- Body of a small gear motor: carries the output bush, is the fixed ring for three planetary stages, and bolts to a bracket. Datum: mounting face, z forward.
- Bracket: 2 mm sheet with a hole for a 10 mm boss; three M2 screws on a 15 mm circle at 15°, 135° and 255°, reaching 3 mm in.
- Bush: 7 mm (H7 seat), z +2 to −6.
- Output carrier: 13.2 mm across, turns at z −6.3 to −8.7.
- Planets: 18 teeth, module 0.3, 20°, shift −0.3, on a 4.5 mm radius, from z −8.8 to −17.6.
- Washer: 16.3 mm, 15.2 over flats at 0° and 180°, z −17.7 to −18; must not turn.
- Motor adapter: 16.95 mm spigot, z −18 to −22, with radial M2 threads at 45°, 135°, 225° and 315°, z −19.8; countersunk 3 mm heads.
- Slides into a 22 mm tube.
- Loads: 0.5 N m; 20 N sideways on the shaft at z +10.5; 15 N along it, either way.
- Dry rooms, greased; 200,000 a year.

The planets' size and radius give a ring of 48 teeth. Cutting those down a blind cup is slow at 200,000 a year, so the cup is metal injection moulded in case-hardening steel with its teeth in place, then blackened. The ring's tips stand at 13.9 mm, short enough to clear the planets' roots and to let the 13.2 mm carrier in from the rear.

The outside is 20 mm, narrowing to 19.9 at the nose for draft. The front wall is 5.7 mm thick, so that the mounting holes, drilled 4.7 deep, stay blind and keep the grease in. Three pockets between them, 3 mm deep, stop that wall being a thick lump that sinters unevenly.

The skirt is bored 17 mm, which leaves a 1.5 mm wall. The 90° countersinks take 0.65 of it and sink the screw heads inside the outline. A recess with two flats, 0.2 larger than the washer, keeps it from turning. The seats for bush and spigot are machined in one chucking, so the motor and the shaft share an axis.

The part in FreeCAD (millimetres):

```python
"""Housing."""

import FreeCAD as App
import Part
from FreeCAD import Vector
from math import acos, cos, degrees, pi, radians, sin, sqrt, tan

MODULE, PRESSURE_ANGLE = 0.3, 20
RING_TEETH = 48
SHIFT = 0.3  # plus on the suns, minus on planets and ring
THINNING = 0.03  # off each tooth: half the backlash of a mesh
BODY_D, HOUSING_L, BOSS_D, BOSS_H = 20, 22, 10, 2
NOSE_D, NOSE_R, BOSS_R = 19.9, 0.5, 0.3  # the outside narrows a little toward the nose, for draft
FRONT_WALL, ROOM_D, ROOM_H = 5.7, 13.8, 2.6  # with plain room behind it for the output carrier
POCKET_R, POCKET_W, POCKET_H, POCKET_ARC = 5.9, 1.8, 3, 75  # core out the front wall between the mounting holes
RING_TIP_D = 13.9  # short teeth, which clear the planets' roots
SKIRT_BORE, SKIRT_L, LEAD_IN = 17, 4.1, 0.3
M2 = 2
M2_CORE = 1.6
M2_CLEAR = 2.2
MOUNTS, MOUNT_PCD, MOUNT_ANGLE, MOUNT_CSK = 3, 15, 15, 2.4
MOUNT_THREAD, MOUNT_DRILL = 3.5, 4.7  # depths
SCREWS, SCREW_ANGLE, SCREW_EDGE, SCREW_CSK = 4, 45, 2.2, 3.5
DRAFT = 2
WASHER_D = 16.3
WASHER_T = 0.3
WASHER_FLATS, WASHER_PLAY = 15.2, 0.2  # its flats key it in a recess of the housing
BUSH_D = 7
SCREW_Z = SCREW_EDGE - HOUSING_L
RING_Z = SKIRT_L + WASHER_T - HOUSING_L  # where the ring's teeth begin

ORIGIN, UP, DOWN = Vector(0, 0, 0), Vector(0, 0, 1), Vector(0, 0, -1)


def polar(r, angle, z=0):
    return Vector(r * cos(radians(angle)), r * sin(radians(angle)), z)


def screw_planes(r, z):
    """One plane for each housing screw, facing outward at radius r."""
    angles = [SCREW_ANGLE + k * 360 / SCREWS for k in range(SCREWS)]
    return [(polar(r, a, z), polar(1, a)) for a in angles]


def spline(points):
    curve = Part.BSplineCurve()
    curve.interpolate(points)
    return curve.toShape()


def gear_outline(teeth, shift, thinning=THINNING, addendum=1, dedendum=1.4, foot=0.5):
    """Involute spur gear with a tooth on +x. The flanks end `foot` modules above the round root."""
    pitch_r, alpha, step = MODULE * teeth / 2, radians(PRESSURE_ANGLE), 360 / teeth
    tip_r, root_r = pitch_r + MODULE * (shift + addendum), pitch_r + MODULE * (shift - dedendum)
    foot_r, thickness = root_r + foot * MODULE, MODULE * (pi / 2 + 2 * shift * tan(alpha)) - thinning

    def half_angle(r):
        slope = acos(min(1, pitch_r * cos(alpha) / r))
        return degrees(thickness / (2 * pitch_r) + tan(alpha) - alpha - tan(slope) + slope)

    radii = [foot_r + (tip_r - foot_r) * k / 4 for k in range(5)]
    edges = []
    for a in (k * step for k in range(teeth)):
        rise = [polar(r, a - half_angle(r)) for r in radii]
        fall = [polar(r, a + half_angle(r)) for r in reversed(radii)]
        next_foot = polar(foot_r, a + step - half_angle(foot_r))
        edges += [
            spline(rise),
            Part.Arc(rise[-1], polar(tip_r, a), fall[0]).toShape(),
            spline(fall),
            Part.Arc(fall[-1], polar(root_r, a + step / 2), next_foot).toShape(),
        ]
    return Part.Wire(edges)


def ring_outline():
    """The room inside the ring gear."""
    depth = (RING_TEETH - RING_TIP_D / MODULE) / 2 - SHIFT
    return gear_outline(RING_TEETH, -SHIFT, -THINNING, addendum=1.35, dedendum=depth, foot=0.1)


def flatted(d, over_flats, play=0):
    """A circle with flats toward +x and -x, `play` larger on both sizes."""
    r, x = (d + play) / 2, (over_flats + play) / 2
    y = sqrt(r**2 - x**2)
    return Part.Wire([
        Part.Arc(Vector(x, y, 0), Vector(0, r, 0), Vector(-x, y, 0)).toShape(),
        Part.LineSegment(Vector(-x, y, 0), Vector(-x, -y, 0)).toShape(),
        Part.Arc(Vector(-x, -y, 0), Vector(0, -r, 0), Vector(x, -y, 0)).toShape(),
        Part.LineSegment(Vector(x, -y, 0), Vector(x, y, 0)).toShape(),
    ])


def pocket(angle):
    """A curved pocket in the front wall, with its middle at `angle`."""
    wide = POCKET_W / 2
    narrow = wide - POCKET_H * tan(radians(DRAFT))
    bottom, top = -FRONT_WALL, POCKET_H - FRONT_WALL
    section = Part.makePolygon([
        Vector(POCKET_R - wide, 0, bottom),
        Vector(POCKET_R - narrow, 0, top),
        Vector(POCKET_R + narrow, 0, top),
        Vector(POCKET_R + wide, 0, bottom),
        Vector(POCKET_R - wide, 0, bottom),
    ])
    middle = Part.Face(section).revolve(ORIGIN, UP, POCKET_ARC)
    # half a cone rounds off each end
    half = Part.makeCone(wide, narrow, POCKET_H, Vector(POCKET_R, 0, bottom), UP, 180)
    start = half.rotated(Vector(POCKET_R, 0, 0), UP, 180)
    end = half.rotated(ORIGIN, UP, POCKET_ARC)
    whole = middle.multiFuse([start, end]).removeSplitter()
    return whole.rotated(ORIGIN, UP, angle - POCKET_ARC / 2)


def round_top(solid, z, r):
    """Fillet the edge of a round solid at its top, at height z."""
    return solid.makeFillet(r, [e for e in solid.Edges if e.BoundBox.ZMin > z - 0.01])


def csk_hole(point, normal, d, csk_d, depth):
    """The cutter for a hole with a 90 degree countersink, in a face with this normal."""
    inward = normal * -1
    drill = Part.makeCylinder(d / 2, depth, point, inward)
    return drill.fuse(Part.makeCone(csk_d / 2, 0, csk_d / 2, point, inward))


def housing_cup(stock=0):
    """The cup as moulded, with `stock` on its rim and in the seats of bush and spigot."""
    rim_z = -HOUSING_L - stock
    boss = round_top(Part.makeCylinder(BOSS_D / 2, BOSS_H), BOSS_H, BOSS_R)
    cup = round_top(Part.makeCone(BODY_D / 2, NOSE_D / 2, -rim_z, Vector(0, 0, rim_z)), 0, NOSE_R)
    cup = cup.fuse(boss)
    cup = cup.cut(Part.makeCylinder(BUSH_D / 2 - stock, BOSS_H - rim_z, Vector(0, 0, BOSS_H), DOWN))
    for bore, z in ((SKIRT_BORE - 2 * stock, SKIRT_L - HOUSING_L), (ROOM_D, -FRONT_WALL)):
        cup = cup.cut(Part.makeCylinder(bore / 2, HOUSING_L, Vector(0, 0, z), DOWN))
    for outline, z in ((flatted(WASHER_D, WASHER_FLATS, WASHER_PLAY), RING_Z), (ring_outline(), -FRONT_WALL - ROOM_H)):
        cup = cup.cut(Part.Face(outline).extrude(DOWN * HOUSING_L).translated(Vector(0, 0, z)))
    # lead-in for the planets
    lead_in_h = (RING_TIP_D - ROOM_D) / 2 + LEAD_IN
    cup = cup.cut(Part.makeCone(RING_TIP_D / 2 + LEAD_IN, ROOM_D / 2, lead_in_h, Vector(0, 0, RING_Z)))
    for k in range(MOUNTS):
        cup = cup.cut(pocket(MOUNT_ANGLE + (k + 0.5) * 360 / MOUNTS))
    return cup


# the cup, with a chamfer at the mouth of the skirt
housing = housing_cup().cut(
    Part.makeCone(SKIRT_BORE / 2 + LEAD_IN, SKIRT_BORE / 2, LEAD_IN, Vector(0, 0, -HOUSING_L))
)

# tapped M2, for the user's bracket
for k in range(MOUNTS):
    mount = polar(MOUNT_PCD / 2, MOUNT_ANGLE + k * 360 / MOUNTS)
    housing = housing.cut(csk_hole(mount, UP, M2, MOUNT_CSK, MOUNT_THREAD))
    housing = housing.cut(Part.makeCylinder(M2_CORE / 2, MOUNT_DRILL, mount, DOWN))
for point, normal in screw_planes(BODY_D / 2, SCREW_Z):
    housing = housing.cut(csk_hole(point, normal, M2_CLEAR, SCREW_CSK, BODY_D / 4))

result = housing
Part.show(result)
```
